- Job: shield the gears on one side of a robot's claw in a fight, and stop the second jaw from springing off its post if a knock spreads its two plates. That post carries no screw.
- Datum: the midpoint between the two jaw pivots, which lie 10.5 mm left and right; y points to the elbow.
- Gears: 23 mm across the teeth, one on each pivot.
- Fixing: two posts with M2 threads, at y = -9 and y = -17 on the middle line. The second jaw's post ends in the same plane.
- Under that plane the jaws swing 90° outward. Their screw heads pass 0.35 mm below it.
- Loads: knocks from other robots, and a light side push from the jaw.
- 160 a year, indoors.

The moving screw heads pass only 0.35 mm below, so the cover has to be flat and stay flat. A dented metal sheet would rub on them. I use 2 mm phenolic laminate, which springs back or cracks but doesn't stay dented, and rout it from plate.

The outline is an octagon, 48 mm wide and 38 mm high, symmetric so that it fits either side of the claw. It overlaps the gear teeth by at least 2 mm everywhere. The lower corners are cut away toward the middle, where there are only the posts to cover. Corners are rounded, so that they don't catch.

Two 2.2 mm holes on the middle line take M2 screws into the posts, and two screws also stop it from turning. The cover rests on the end of the second jaw's post as well. A jaw plate that is knocked outward moves 0.35 mm before its screw heads meet the laminate.

CAD program (CadQuery, mm):

```python
"""Claw cover. x across, y toward the elbow. The origin is on the elbow axis, 39 mm above the brief's datum, so the jaw pivots are at y = -39."""

import cadquery as cq

M2_FREE = 2.2
JAW_T = 2
CLAW_COVER_SCREWS = (-48, -56)


def both_sides(*half):
    """The corners of an outline that is symmetric about its upright axis."""
    return [*half, *((-p[0], *p[1:]) for p in half[::-1] if p[0])]


# corners (x, y, radius)
corners = both_sides((5, -61, 8), (24, -48.5, 3), (24, -32, 4), (14, -23, 4))

cover = cq.Workplane("XY").polyline([c[:2] for c in corners]).close().extrude(JAW_T)
for x, y, radius in corners:
    cover = cover.edges(cq.selectors.NearestToPointSelector((x, y, JAW_T / 2))).fillet(radius)

cover = (
    cover.faces(">Z")
    .workplane(origin=(0, 0, 0))
    .pushPoints([(0, y) for y in CLAW_COVER_SCREWS])
    .hole(M2_FREE)
)

result = cover
```
